- Two for each robot vacuum, 120,000 a year. They carry the ends of its brush roller, and must come out with the roller and stay on it while hair is cut off.
- Journal: nylon, 6.0 mm diameter, 1,200 rpm. It ends 4.8 mm outside the chamber wall's inner face (the datum).
- A rubber ring on the journal, 7.1 mm outside diameter and 1 mm thick, is centred 3.5 mm from the datum. In running it should turn clear of the bearing.
- Chamber wall: 2.5 mm thick, with a slot open downward, 12.1 mm wide at the top and 12.5 mm at the mouth. A post closes it from below, 12.1 mm under the slot's roof.
- A felt washer turns against the datum side.
- Load: 2.5 N running, 8 N in a jam.
- Dust and hair, no grease.

Acetal runs dry against nylon and moulds accurately, so the block is its own bearing and needs no bush.

A 12 × 12 mm square fits the slot and cannot turn with the journal. Corners of 2 mm radius help it in. Outside the wall a flange, 16 mm wide, stops it from sliding into the chamber. The flange starts 2.9 mm from the inner face, which leaves 0.4 mm of end play on the 2.5 mm wall.

The bore is 6.15 mm. Behind it a 7.8 mm counterbore, 2.8 mm deep, gives the rubber ring room around it, and 1.3 mm along the axis. It needs that much: the roller can shift 0.5 mm toward its drive, and the block at the other end can slide 0.45 mm outward before the chassis stops it, 0.95 mm in all. The drive end comes to the same. The other 0.35 mm is for the tolerances of the mouldings and the ring's slack in its groove. A counterbore 1.7 mm deep would leave the ring only 0.2 mm, and it would rub in running. With the roller out, the ring meets the counterbore's floor and keeps the block on.

This leaves 1.7 mm of bore, 1.3 mm of it behind the lead-in. The pressure is 2.5/(6 × 1.3) = 0.32 MPa at 0.38 m/s, or 0.12 MPa·m/s. Plain acetal bears only about 0.1 MPa·m/s dry, so the block is moulded in PTFE-filled acetal, which bears at least 0.2 MPa·m/s. Wear in grit is to be tested.

CAD program (CadQuery, mm):

```python
"""Roller bearing, of PTFE-filled acetal. Origin on its inner face."""

import cadquery as cq

LEAD_IN = 0.4
JOURNAL_D = 6
END_FLANGE_T = 1.5
FELT_T = 1
KEEPER_BORE, KEEPER_CORD, KEEPER_Z = 5, 1, 6  # an O-ring in a groove of each journal keeps the bearing on
KEEPER_PLAY = 1.3  # roller and block can shift 0.95 apart; the rest is for tolerances
TRAY_END_T = 2.5
BLOCK_W = 12


def slab(width, length, z0, z1, r):
    return (
        cq.Workplane("XY", origin=(0, 0, z0))
        .rect(width, length)
        .extrude(z1 - z0)
        .edges("|Z")
        .fillet(r)
    )


BLOCK_T = TRAY_END_T + 2
KEEPER_FLOOR = KEEPER_Z - KEEPER_CORD / 2 - KEEPER_PLAY - END_FLANGE_T - FELT_T

block = (
    slab(BLOCK_W, BLOCK_W, 0, TRAY_END_T + 0.4, r=2)
    .union(slab(BLOCK_W + 4, BLOCK_W, TRAY_END_T + 0.4, BLOCK_T, r=2))
    .faces(">Z")
    .workplane(origin=(0, 0, BLOCK_T))
    .cboreHole(JOURNAL_D + 0.15, KEEPER_BORE + 2 * KEEPER_CORD + 0.8, BLOCK_T - KEEPER_FLOOR)  # room of the O-ring
    .faces("<Z")
    .edges(cq.selectors.RadiusNthSelector(-1))
    .chamfer(LEAD_IN)
)

result = block
```
